In a rover's bevel differential the idler gear turns with an upright shaft between two bearings of 8 mm bore, whose inner rings are 10.8 mm outside. With heights taken from the gears' apex, the lower inner ring spans -20.9 to -15.9 mm and the upper one 28.5 to 33.5; the gear, bore 8.02 mm, has its back at 28, its bore's lower end at 11.8 and a 3 mm cross-pin hole at 23.5, and a 0.5 mm shim goes at each bearing. With 5 N m in each half shaft the two meshes push the same way, 790 N in all at about 13 mm height, and the shaft is to have 0.05 mm of end play; one a year, greased, in a closed case.

Both meshes push the idler sideways and their torques cancel, so bending sizes this shaft. Supported 49 mm apart, it sees about 9 N m under the gear, or 180 MPa in an 8 mm section. 42CrMo4 bar, sold hardened and tempered to 30 HRC, carries that with a wide margin and needs no later heat treatment.

The shaft is turned, 55 mm long, with 8 mm h6 journals that are push fits in the bearings. The gear slides down the upper journal, and a 3 mm cross hole pins it there.

A collar 1.5 mm thick sits just above the lower bearing. With the gear's back at the other end it holds the shaft between the bearings, and the shims set backlash and end play. The collar is 10.4 mm across, so that it touches the inner ring only. The ends are chamfered 0.5 mm to enter the bearings. Nickel plating covers the rest, with the seats masked.

CAD program (FreeCAD, mm):

```python
"""Idler shaft."""

import math
import FreeCAD as App
import Part
from FreeCAD import Vector

F688_BORE = 8
F688_WIDTH = 5
F688_LIP = 1.1
F688_LAND = 10.4
GEAR_MOUNT = 28
GEAR_PIN_AT = 23.5
GEAR_PIN = 3
SHIM_T, END_PLAY = 0.5, 0.05  # each shaft's two shims are picked from 0.1 to 1 on a trial with a loose pin: one sets the backlash, the other the end play
CASE_INNER = GEAR_MOUNT + SHIM_T + F688_LIP  # apex to the three inner bearing faces
CASE_FLOOR = -17
LID_BOSS_H = 4.5
IDLER_FOOT, IDLER_TOP = CASE_FLOOR + F688_LIP - F688_WIDTH, CASE_INNER + LID_BOSS_H  # the idler runs in the case's floor and in its lid
IDLER_COLLAR_AT, IDLER_COLLAR_T = CASE_FLOOR + F688_LIP + SHIM_T + END_PLAY, 1.5


def turned(profile):
    """The solid that a profile of (radius, z) gives about the z axis."""
    points = [Vector(r, 0, z) for r, z in profile]
    face = Part.Face(Part.makePolygon(points + points[:1]))
    return face.revolve(Vector(0, 0, 0), Vector(0, 0, 1), 360)


def journal(end, shoulder, d):
    """A journal's profile, from its chamfered end up its shoulder of diameter d."""
    return [(F688_BORE / 2 - 0.5, end), (F688_BORE / 2, end + math.copysign(0.5, shoulder - end)), (F688_BORE / 2, shoulder), (d / 2, shoulder)]


IDLER_LOWER, IDLER_UPPER = journal(IDLER_FOOT, IDLER_COLLAR_AT, F688_LAND), journal(IDLER_TOP, IDLER_COLLAR_AT + IDLER_COLLAR_T, F688_LAND)

shaft = turned([(0, IDLER_FOOT), *IDLER_LOWER, *IDLER_UPPER[::-1], (0, IDLER_TOP)])
pin_hole = Part.makeCylinder(GEAR_PIN / 2, 2 * F688_BORE, Vector(-F688_BORE, 0, GEAR_PIN_AT), Vector(1, 0, 0))

result = shaft.cut(pin_hole)
Part.show(result)
```
